A wrist motor on a robot drives a toothed belt, and this part carries the motor and lets the belt be tensioned by 2 mm either way. Taking the motor axis on the fork's outer face as datum, the motor's 62 mm flange lies flush in an opening 66 mm high that ends 32.5 mm towards the driven pulley, with a 32 mm nose and three M3 screws from behind on a 54 mm circle, at 30°, 150° and 270° from the direction of the driven pulley; the fork has M4 threads 38 mm above and below, and an M4 jack screw, 8 mm above the face, pushes from 40 mm ahead. The belt loads the shaft with up to about 100 N, the pulley starts 5.5 mm above the face, the cover leaves 44 mm above and below, and 600 sets are built yearly.

Holding a motor square and sliding it 4 mm is a job for a flat plate. It is laser-cut from 3 mm DC01, with one tab bent up, so it needs no tool of its own.

Three millimetres leave 2.5 mm to the pulley and give each M3 screw six turns of thread. The motor's screws go straight into the plate, and no nuts have to be held. A 32.4 mm hole takes the nose.

The plate is 64 × 85 mm, which spans the opening and stays inside the cover. Two slots over the M4 threads allow 2 mm either way along the belt. Clamped at 2 kN each with a friction of 0.15, they hold 600 N against the belt's 100 N. An opening that ends 32.5 mm from the motor axis stops the motor's flange, 31 mm in radius, after 1.5 mm towards the driven pulley, 0.5 mm short. The fork's designer is therefore asked to lengthen the opening there by 1 mm, to 33.5 mm, which gives the flange 2.5 mm and leaves the slots to set the travel.

The tab is 16 mm wide and 14 mm high. Its outer bend ends 6 mm up, so the jack screw's tip, 3 mm across at 8 mm, presses on a flat face.

CAD program (build123d, mm):

```python
"""A5 motor plate."""

import math
from collections import namedtuple
from build123d import *

def sin(degrees):
    return math.sin(math.radians(degrees))


def cos(degrees):
    return math.cos(math.radians(degrees))


def ring(plane, pcd, count, first=None):
    """Points on a bolt circle; the first stands half a step from the plane's x axis unless told."""
    first = 180 / count if first is None else first
    return [plane.from_local_coords((pcd / 2 * cos(first + 360 * k / count), pcd / 2 * sin(first + 360 * k / count))) for k in range(count)]


CLEAR = {2: 2.4, 2.5: 2.9, 3: 3.4, 4: 4.5, 5: 5.5, 6: 6.6, 10: 11}
Bearing = namedtuple("Bearing", "name bore outside width land")
B686 = Bearing("686", 6, 13, 5, 8.2)
Seal = namedtuple("Seal", "bore outside width")  # radial lip seals of the narrow G series
G6 = Seal(6, 10, 2)
Gear = namedtuple("Gear", "size outside ring ring_pcd bolt bolts spline height spline_pcd spline_bolt spline_bolts wave wave_width bore "
                          "pilot ratio grams tube_seal", defaults=[None])
GEAR_11 = Gear(11, 62, 14, 54, 3, 6, spline=42, height=19, spline_pcd=33, spline_bolt=2.5, spline_bolts=8, wave=26, wave_width=6, bore=5,
               pilot=32, ratio=50, grams=250)
Motor = namedtuple("Motor", "stator winding stack rotor bearing seal bore case flange gear brake brake_length encoder_length screw "
                            "screw_length screw_pcd hub_screw post shrink watts torque holds grams")
MOTOR_35 = Motor(35, 20, 14, rotor=18, bearing=B686, seal=G6, bore=0, case=39, flange=3, gear=GEAR_11, brake=32, brake_length=14,
                 encoder_length=6, screw=2, screw_length=25, screw_pcd=27, hub_screw=(2, 3), post=(3, 3), shrink=0.06,
                 watts=100, torque=0.2, holds=0.14, grams=(73, 22, 58, 3, 8, 3, 6))
MOTOR_A5 = MOTOR_35._replace(winding=26, stack=20, brake=39, screw_pcd=31, watts=200, torque=0.29, holds=0.32,
                             grams=(100, 31, 80, 4, 11, 3, 6))
Slide = namedtuple("Slide", "motor thick back front width tab clamps first screws")
A5_SLIDE = Slide(MOTOR_A5, 3, back=32, front=40, width=85, tab=14, clamps=[(0, -38), (0, 38)], first=30, screws=3)
SLIDE_TRAVEL, TAB_WIDTH = 4, 16


def rounded(points):
    """A face through corners (u, v), or (u, v, radius) where one is rounded."""
    face = Face(Wire.make_polygon([p[:2] for p in points]))
    for u, v, radius in (p for p in points if len(p) > 2):
        face = face.fillet_2d(radius, [face.vertices().sort_by_distance((u, v, 0))[0]])
    return face


def angle_section(heel, reach, height, thick):
    """The section of a sheet that lies from -heel to reach and is bent up there, with a radius of one thickness."""
    return rounded([(-heel, 0), (reach, 0, 2 * thick), (reach, height), (reach - thick, height), (reach - thick, thick, thick),
                    (-heel, thick)])


def slide_holes(slide):
    """The motor's pilot and screws, and the slots for the clamp screws."""
    gear = slide.motor.gear
    with BuildSketch() as holes:
        Circle(gear.pilot / 2 + 0.2)
        with Locations(*ring(Plane.XY, gear.ring_pcd, slide.screws, slide.first)):
            Circle(gear.bolt / 2)
        with Locations(*slide.clamps):
            SlotCenterToCenter(SLIDE_TRAVEL, CLEAR[4])
    return holes.sketch


def slide_outline(slide, tab_end):
    """The plate in the flat, with its tab drawn out to tab_end."""
    x, y, t = slide.back, slide.width / 2, TAB_WIDTH / 2
    return rounded([(-x, -y, 5), (x, -y, 5), (x, -t), (tab_end, -t), (tab_end, t), (x, t), (x, y, 5), (-x, y, 5)])


slide = A5_SLIDE

with BuildPart() as plate:
    extrude(slide_outline(slide, slide.back + 1), slide.thick)
    extrude(Plane.XZ * angle_section(-slide.back, slide.front, slide.tab, slide.thick), TAB_WIDTH / 2, both=True)
    extrude(slide_holes(slide), slide.thick, mode=Mode.SUBTRACT)

result = plate.part
```
